Please design the top of a small outrunner's rotor, which joins the magnet ring to the shaft. z = 0 is the plane where the magnets' upper ends must stop.

The magnet ring is 12.4 mm outside. Its twelve flat magnets reach from 5.15 to 5.55 mm from the axis, measured at their middles. Its top edge lies at z = 0.4, with a locating recess 11.6 mm across and 0.4 mm deep. The shaft has a ground seat of 2.014 to 2.020 mm, which ends at z = 1.1 under a 2.6 mm flange; the propeller sits on that flange.

Fixed parts lie close below. The coils rise to z = -0.2, out to 4.45 mm radius, and the bearing tube, 4.8 mm across, ends at z = -1.05.

The rotor reaches 89,000 rpm unloaded and passes 2 mN m. The magnets run 0.15 mm from the stator, so run-out matters. The windings are cooled mainly by air that passes through this part. Quantity: 12,000 a year.

Run-out decides the process. The shaft bore and the spigot that centres the ring are cut in one chucking on the lathe, after the windows have been milled. The metal is 7075-T6: light, and strong enough for thin spokes. At the rim, 58 m/s gives only 2,810 x 58² = 9.5 MPa.

The boss is 3.2 mm across and 2 mm long, the most that fits with 0.15 mm left over the bearing tube. Its 2 mm bore is reamed to H7, so the shaft's seat is 0.004 to 0.020 mm tight and needs no adhesive. The spigot leaves 0.03 mm on the diameter for bonding the ring.

Eight windows, reaching out to 5.4 mm radius, let air down to the coils. Between them stand eight spokes 0.9 mm wide, which slope from 1.1 mm high at the boss to 0.6 mm at the rim. Their ends lie over the ring's top edge and set its height. The rim outside the windows overlaps the magnets' upper ends by 5.55 - 5.4 = 0.15 mm and stops them.

CAD program (build123d, mm):

```python
"""Bell cap. The web's underside lies on z = 0. The boss holds the shaft, the spigot centres the flux ring, and the spokes stand over its rim."""

from math import cos, radians, sin
from build123d import *

LEAD_IN = 0.1
GLUE = 0.03
BELL_D = 12.4
SPIGOT_D = 11.6
SPIGOT_H = 0.4
CAP_H = 1.1
BOSS_D = 3.2
BOSS_L = 2
BOSS_BORE = 2
CROWN = [(BELL_D / 2, 0.6), (5.5, 0.85), (2.2, CAP_H)]  # radius and height of the cap's top
SPOKE_W, BELL_WINDOW_R, BELL_WINDOW_CORNER, BELL_RIM_H = 0.9, 5.4, 0.55, 0.35
BELL_WINDOWS = [(0, 23.5, 0.85), (45, 21.5, 0.7)]  # wide and narrow: angle, half the angle between its spokes, nose radius


def polar(radius, angle):
    return radius * cos(radians(angle)), radius * sin(radians(angle))


def rounded(points, radius):
    """A polygon with all its corners rounded."""
    with BuildSketch() as shape:
        with BuildLine():
            Polyline(*points, close=True)
        make_face()
        if radius:
            fillet(shape.vertices(), radius)
    face = shape.face()
    return face if face.normal_at().Z > 0 else -face


def turned(profile):
    """A solid of revolution about z, from points (radius, z)."""
    with BuildPart() as solid:
        with BuildSketch(Plane.XZ):
            add(rounded(profile, 0))
        revolve(axis=Axis.Z)
    return solid.part


def corners(shape):
    """The vertices at which an outline has a kink."""
    def kinked(vertex):
        ways = [edge.tangent_at(end) for edge in shape.edges() for end in (0, 1) if (edge.position_at(end) - Vector(vertex)).length < 1e-4]
        return len(ways) == 2 and abs(ways[0].dot(ways[1])) < 0.9995
    return shape.vertices().filter_by(kinked)


def bell_window(half, nose, reach):
    """The opening between two spokes, about the x axis, out to a radius."""
    apex = Vector(SPOKE_W / 2 / sin(radians(half)), 0)
    with BuildSketch() as window:
        add(rounded([apex, apex + polar(BELL_D, -half), apex + polar(BELL_D, half)], 0))
        Circle(reach, mode=Mode.INTERSECT)
        fillet(corners(window).group_by(Axis.X)[-1], BELL_WINDOW_CORNER)
        fillet(window.vertices().sort_by(Axis.X)[0], nose)
    return window.sketch


spigot, bore, low = (SPIGOT_D - GLUE) / 2, BOSS_BORE / 2, CAP_H - BOSS_L
with BuildPart() as cap:
    add(turned([(bore, low), (BOSS_D / 2, low), (BOSS_D / 2, 0), (spigot, 0), (spigot, SPIGOT_H), (BELL_D / 2, SPIGOT_H), *CROWN,
                (bore + LEAD_IN, CAP_H), (bore, CAP_H - LEAD_IN)]))
    for angle, half, nose in BELL_WINDOWS:
        for reach, floor in ((BELL_WINDOW_R, 0), (BELL_D / 2 + BELL_WINDOW_CORNER + LEAD_IN, BELL_RIM_H)):
            window = bell_window(half, nose, reach)
            with BuildSketch(Plane.XY.offset(floor)):
                with PolarLocations(0, 4, angle):
                    add(window)
            extrude(amount=CAP_H, mode=Mode.SUBTRACT)

result = cap.part
```
